Please design the repeating sheet of a stator core for an eight-pole, three-phase servo motor. The core is 105 mm long and is shrunk into a housing bore of 174.75 mm with 0.25 mm of interference. Inside it turns a rotor of 104.4 mm, which needs 0.8 mm of air all round.

Each slot must hold 17 turns at 20 A and about 7 A/mm², in a 0.25 mm liner. We want two slots per pole and phase. The field runs at 113 Hz at rated speed and 147 Hz at most. The core carries 160 N m at peak and about 100 °C. The stack has to be handled as one piece before winding, and nothing may stand out beyond the outside diameter. One motor takes 209 of these, so 2.09 million a year. The first sheet of each core is a part of its own, pierced through where these lock, so that no peg stands out of the core's end and each stack parts from the one before.

Two slots per pole and phase make 8 × 3 × 2 = 48 slots. The fits set the sheet at 175 outside and 106 in the bore. At two million a year it is stamped, from 0.5 mm M400-50A; thinner sheet would lose less at 147 Hz but mean more strokes for each core.

The slots widen from 3.2 to 5.9 mm, which leaves teeth of nearly even width, about 3.9 mm, so no part of a tooth saturates early. Each slot has about 109 mm². The copper needs 17 × 20 / 7 = 49 mm², and the rest goes to liner, enamel and gaps. The mouth is 2 mm wide. Behind the slots 9.5 mm of steel carries the flux round.

Eight half-sheared 3 mm pegs lock each sheet to the last. They sit behind teeth, in the yoke. Four grooves, 1.5 deep, keep weld seams below the outside diameter.

The model, in CadQuery:

```python
"""Stator lamination."""

import cadquery as cq

SHEET_T = 0.5
STATOR_D, STATOR_BORE = 175, 106
INTERLOCKS = 8
INTERLOCK_D = 3
INTERLOCK_H = 0.3
STATOR_INTERLOCK_R = 82.5
SLOTS, SLOT_MOUTH, SLOT_TOP_R, SLOT_TOP_W, SLOT_END_R, SLOT_END_W = 48, 2, 54, 3.2, 75, 5.9
FIRST_SLOT = 180 / SLOTS
BACK_GROOVES, BACK_GROOVE_W, BACK_GROOVE_R = 4, 5, 86  # for the weld seams


def slot_punch():
    """A stator slot along x, with its mouth open to the bore."""
    mouth, top, end = SLOT_MOUTH / 2, SLOT_TOP_W / 2, SLOT_END_W / 2
    mouth_r = STATOR_BORE - SLOT_TOP_R  # starts inside the bore
    return (
        cq.Workplane("XY")
        .moveTo(mouth_r, -mouth)
        .lineTo(SLOT_TOP_R, -mouth)
        .lineTo(SLOT_TOP_R, -top)
        .lineTo(SLOT_END_R, -end)
        .threePointArc((SLOT_END_R + end, 0), (SLOT_END_R, end))
        .lineTo(SLOT_TOP_R, top)
        .lineTo(SLOT_TOP_R, mouth)
        .lineTo(mouth_r, mouth)
        .close()
        .extrude(SHEET_T)
    )


slot = slot_punch().val()
slots = (
    cq.Workplane("XY")
    .polarArray(0, FIRST_SLOT, 360, SLOTS)
    .eachpoint(lambda loc: slot.moved(loc))
)

groove = (
    cq.Workplane("XY")
    .box(BACK_GROOVE_W, BACK_GROOVE_W, SHEET_T, centered=(False, True, False))
    .edges("|Z")
    .fillet(0.5)
    .val()
)
grooves = (
    cq.Workplane("XY")
    .polarArray(BACK_GROOVE_R, 0, 360, BACK_GROOVES)
    .eachpoint(lambda loc: groove.moved(loc))
)

interlocks = (
    cq.Workplane("XY")
    .polarArray(STATOR_INTERLOCK_R, 180 / INTERLOCKS, 360, INTERLOCKS)
    .circle(INTERLOCK_D / 2)
    .extrude(INTERLOCK_H)
)

result = (
    cq.Workplane("XY")
    .circle(STATOR_D / 2)
    .circle(STATOR_BORE / 2)
    .extrude(SHEET_T)
    .cut(slots)
    .cut(grooves)
    .cut(interlocks)
    .union(interlocks.translate((0, 0, SHEET_T)))
)
```
